Design the plate that, stacked four high, keeps a light desk device from being dragged by its cord.

- Datum: the plate's centre, x across the device, y to the rear.
- The stack must weigh at least 370 g.
- It stands on four bosses at x ±44, y ±13, with pilots for 2.9 mm thread-forming screws.
- Two upright posts pass through the stack at x ±44, y 0. They are 11.2 mm across at its underside and get thinner upwards.
- A loudspeaker, centred at x 0, y +6, is held down by the stack. Its back is level with the bosses.
- Free room: x ±60, y −26 to +28.
- The device may fall 750 mm onto its feet.
- Dry indoor air, for years.
- 80,000 plates a year.

Steel gives the mass in little height. At 80,000 identical plates, piercing and blanking in one stroke is the natural process, and galvanised DX51D strip brings its own rust protection.

The plate is 116 x 40 mm with 4 mm corners, inside the free room. At 3 mm thick its net 4,364 mm² weighs 103 g, so four make 411 g.

The thickness follows from the holes. The screws need 3.4 mm clearance holes, and a pierced hole should be no smaller than the strip is thick.

The two post holes are 12 mm, which leaves 0.4 mm all round at the lowest plate. The posts therefore don't rub, and the screws locate the stack. The middle stays solid, so it presses on the loudspeaker's back.

CAD program (CadQuery, mm):

```python
"""Ballast."""

import cadquery as cq

CLEAR = 3.4
BALLAST = (116, 40, 4)
BALLAST_T = 3
BALLAST_X, POST_HOLE = 44, 12  # at each end a post of the base passes through it, between two screws
BALLAST_SCREWS = [(x, y) for x in (-BALLAST_X, BALLAST_X) for y in (-13, 13)]
BALLAST_POSTS = [(-BALLAST_X, 0), (BALLAST_X, 0)]


def plate(w, l, r, t, holes=(), d=CLEAR):
    """A flat piece with round corners and holes."""
    return (
        cq.Workplane("XY")
        .rect(w, l)
        .extrude(t)
        .edges("|Z")
        .fillet(r)
        .faces(">Z")
        .workplane(origin=(0, 0, t))
        .pushPoints(holes)
        .hole(d)
    )


ballast = (
    plate(*BALLAST, BALLAST_T, BALLAST_SCREWS)
    .faces(">Z")
    .workplane(origin=(0, 0, BALLAST_T))
    .pushPoints(BALLAST_POSTS)
    .hole(POST_HOLE)
)

result = ballast
```
